Bridges two posts and carries the right end of a small gantry; 60 a year. The front post's axis is the datum: x right, y back, in mm.

- Posts below: at (0, 0) and (0, 490), with flanges held by M6 screws at y ±24 from each axis.
- Rod supports on top: x -44, M6 at y 76, 118, 402 and 444. Each presses down with about 35 N.
- Motor plate on top, 70 wide: threads in its own lower edge, M5 at x -8 and 32, y 298.5. The motor weighs 1.1 kg; the belt pulls 80 N along x.
- End stop on top: M5 at x 1, y 358 and 380.
- Cable ledge on top: M5 at x 5 and 29, y 187.
- A moving brush head comes as far right as x -64.
- The table below ends at x 106.
- Splashes of egg.

Seven units meet here, six of them screwed from above or below into the shelf itself. A flat plate that can be tapped is the simplest answer: 8 mm of aluminium 6061-T6, laser cut to 110 x 556 mm, then drilled and tapped in a jig so that the rods' positions repeat.

Its left edge is at x -55, 11 mm outside the rod supports' screws and 9 mm clear of the brush head. The right edge is also at 55, which gives the 70 mm motor plate a full seat.

The motor plate has its threads in its own edge, so the shelf gets two plain 5.5 mm holes there and the screws come up from below. All other holes are tapped M6 or M5, so nobody has to hold nuts.

The rod supports stand 97 and 67 mm from the posts. There the two loads and the motor bend the plate by only about 0.2 mm.

CAD program (OpenSCAD, mm):

```openscad
// Right shelf. Here the front post's axis stands at x 459, y 135, and the shelf's top lies on z = 0.

$fn = 96;

CLEAR_5 = 5.5;
PULLEY_OUT = 16.5;
MOUNT_SCREW = 20;
SHELF_T = 8;
SHELF_Y0 = 102;
SHELF_L = 556;
SHELF_R = 2;
POST_X = 459;
POST_Y = [135, 625];
SHELF_W = 110;
POST_HOLES = 48;
ROD_L = 930;
ROD_X0 = -505;
ROD_Y = [232, 558];
SUPPORT_X = ROD_X0 + ROD_L - 10;
SUPPORT_HOLES = 42;
BELT_Y = 450;
IDLER_X = -489;
BELT_CENTRES = 960;
MOTOR_X = IDLER_X + BELT_CENTRES;
MOUNT_Y = BELT_Y - PULLEY_OUT;
STOP_X = 424;
STOP_Y = 504;
STOP_SCREW = 36;
STOP_PAIR = 11;
LEDGE_Y = 322;
LEDGE_SCREW_X = [464, 488];
eps = 0.1;

function grid(xs, ys) = [for (x = xs, y = ys) [x, y]];
function pair(middle, apart) = [middle - apart / 2, middle + apart / 2];

POST_SCREWS = grid([POST_X], [for (y = POST_Y, v = pair(y, POST_HOLES)) v]);
SUPPORT_SCREWS = grid([SUPPORT_X], [for (y = ROD_Y, v = pair(y, SUPPORT_HOLES)) v]);
STOP_SCREWS = grid([STOP_X + STOP_SCREW], pair(STOP_Y, 2 * STOP_PAIR));
LEDGE_SCREWS = grid(LEDGE_SCREW_X, [LEDGE_Y]);
MOUNT_SCREWS = grid(pair(MOTOR_X, 2 * MOUNT_SCREW), [MOUNT_Y]);

module plate() {
    translate([POST_X, SHELF_Y0 + SHELF_L / 2, -SHELF_T])
        linear_extrude(SHELF_T)
            offset(r = SHELF_R)
                offset(delta = -SHELF_R)
                    square([SHELF_W, SHELF_L], center = true);
}

module holes(d, places) {
    for (p = places)
        translate([p[0], p[1], -SHELF_T - eps])
            cylinder(d = d, h = SHELF_T + 2 * eps);
}

difference() {
    plate();
    holes(6, concat(POST_SCREWS, SUPPORT_SCREWS));
    holes(5, concat(STOP_SCREWS, LEDGE_SCREWS));
    holes(CLEAR_5, MOUNT_SCREWS);
}
```
